The middle suction pad of a stone lifter hangs on two sprung pins. We need what joins them to the pad's aluminium plate.

Measure from the pad's middle, x along the lifter's beam.

- Pad plate, below: blind M10 threads, 11.3 deep, at x ±89, y ±41. The bolts are M10 x 22 with washers 20 across and 3 thick.
- Pins, above: at x 0, y ±44. Each has an M12 x 1 thread 9.5 long under a shoulder of 14.7. They must not press on the pad plate.
- A flat hanger, 88 along x and 122 along y, lands on the top face when the pad is pushed up.
- A hose union with a 17 mm hexagon stands on the pad at x 122, y -70.

At proof load the pad pulls down with 2.5 kN, shared by both pins. With a slab upright, 0.6 kN acts along y. Wet, with slurry. Yearly need: 300.

A flat plate does this: bolts near its corners, pins on its middle line. It is laser cut from 10 mm S235, then drilled and tapped M12 x 1 for the pins, and painted.

The thickness suits both sets of threads. The pins' 9.5 ends 0.5 short of the pad plate, and the bolts reach 22 - 3 - 10 = 9 mm into threads that are 11.3 deep.

At 208 x 108 the washers lie wholly on the plate, and the hose union stays clear. The pins would then have only 4 mm of metal between thread and edge, so the outline swells to a 28 round at each of them, which makes it 8.

Bending is greatest across the two pin holes. Half the proof load at the bolts gives 1.25 kN x 89 mm = 111 Nm. On a section of 92 x 10 that is about 73 N/mm², even without help from the pad plate, so mild steel is enough.

CAD program (OpenSCAD, mm):

```openscad
// Centre base.

$fn = 96;

M12_FINE = [12, 1];  // diameter, pitch
CLEAR_M10 = 11;
BASE_T = 10;
CENTRE_BASE_W = 208;
CENTRE_BASE_L = 108;
CENTRE_BOLTS = [178, 82];
CORNER_R = 5;
FLOAT_Y = 44;
FLOAT_BOSS = 28;  // the centre base swells to this round each pin

FLOAT_PINS = [for (s = [-1, 1]) [0, s * FLOAT_Y]];

module rounded_rectangle(width, length, r) {
    offset(r = r)
        square([width - 2 * r, length - 2 * r], center = true);
}

module base_plate(width, length, bolts, pins = []) {
    linear_extrude(BASE_T)
        difference() {
            union() {
                rounded_rectangle(width, length, CORNER_R);
                for (at = pins)
                    translate(at) circle(d = FLOAT_BOSS);
            }
            for (x = [-1, 1], y = [-1, 1])
                translate([x * bolts[0] / 2, y * bolts[1] / 2])
                    circle(d = CLEAR_M10);
        }
}

module centre_base() {
    eps = 0.01;
    difference() {
        base_plate(CENTRE_BASE_W, CENTRE_BASE_L, CENTRE_BOLTS, pins = FLOAT_PINS);
        for (at = FLOAT_PINS)
            translate([at[0], at[1], -eps])
                cylinder(d = M12_FINE[0], h = BASE_T + 2 * eps);
    }
}

centre_base();
```
